Joins a 4.5 kW two-cylinder petrol engine to its four rubber mounts on a drone.

- Datum: crankshaft axis, x sideways, z up.
- Engine: four M5 threads on a 70 mm square; screws enter from the front.
- Mounts: M5 threads at (±68, ±52), in front of the plate; screws enter from behind.
- Throttle servo bracket: two M3 screws from behind, at (−36, 65) and (−58, 65). The space in front is only 39 mm deep and hard to reach.
- Generator and sensor leads reach the engine's front face near the axis, up to 18 mm below it.
- Load: about 100 N at each mount from thrust and 3 g, plus engine vibration.
- Weight matters, and air should pass round the plate. Yearly need 50.

All the fixings lie in one plane, so the plate is laser-cut from 4 mm aluminium. The M3 holes for the servo bracket are tapped in it, with eight turns of thread, because nuts in front would be hard to reach.

The outline follows the load: a middle for the engine and an arm to each mount. From engine bolt to mount is 37 mm, so 100 N gives 3.7 N m. At the bolt hole an arm keeps about 27 mm of metal, or 27 × 4² / 6 = 72 mm³, and the stress is near 50 MPa. That leaves room for vibration, which still has to be tested.

The edges between the arms are cut back to save weight and let air through. One upper arm grows to z 71 to carry the servo bracket. A 56 mm hole in the middle passes the leads and lies inside the bolt square. Outline corners are rounded to 6 mm against cracks.

CAD program (CadQuery, mm):

```python
"""Engine plate, drawn flat as seen from the front: y is the brief's z (up), and the thickness runs forward from the engine's face at z = 0."""

import cadquery as cq

ENGINE_Z = 282
ENGINE_PLATE_T = 4
ENGINE_BOLTS = 70
MOUNT_AT = (68, 52)
THROTTLE_Z = 366
THROTTLE_X, THROTTLE_SCREWS = -30, (6, 28)
CLEAR = {2: 2.4, 2.5: 2.9, 3: 3.4, 4: 4.5, 5: 5.5, 6: 6.6}


def corners(w, h):
    return [(sx * w / 2, sy * h / 2) for sx in (-1, 1) for sy in (-1, 1)]


ENGINE_HOLES = corners(ENGINE_BOLTS, ENGINE_BOLTS)
THROTTLE_FOOT_Z = THROTTLE_Z - 19

x, z = MOUNT_AT
top = THROTTLE_FOOT_Z - ENGINE_Z + 6
result = (
    cq.Workplane("XY")
    .polyline([(-x - 12, -z - 12), (-x + 14, -z - 12), (-30, -46), (30, -46), (x - 14, -z - 12), (x + 12, -z - 12), (x + 12, -z + 14), (48, -20), (48, 20),
               (x + 12, z - 14), (x + 12, z + 12), (x - 14, z + 12), (30, 46), (-20, 46), (-28, top), (-x - 12, top), (-x - 12, z - 14), (-48, 20), (-48, -20),
               (-x - 12, -z + 14)])
    .close()
    .extrude(ENGINE_PLATE_T)
    .edges("|Z")
    .fillet(6)
    .faces(">Z")
    .workplane(origin=(0, 0, 0))
    .hole(56)
    .pushPoints(ENGINE_HOLES + corners(2 * x, 2 * z))
    .hole(CLEAR[5])
    .pushPoints([(THROTTLE_X - d, THROTTLE_FOOT_Z - ENGINE_Z) for d in THROTTLE_SCREWS])
    .hole(3)
)
```
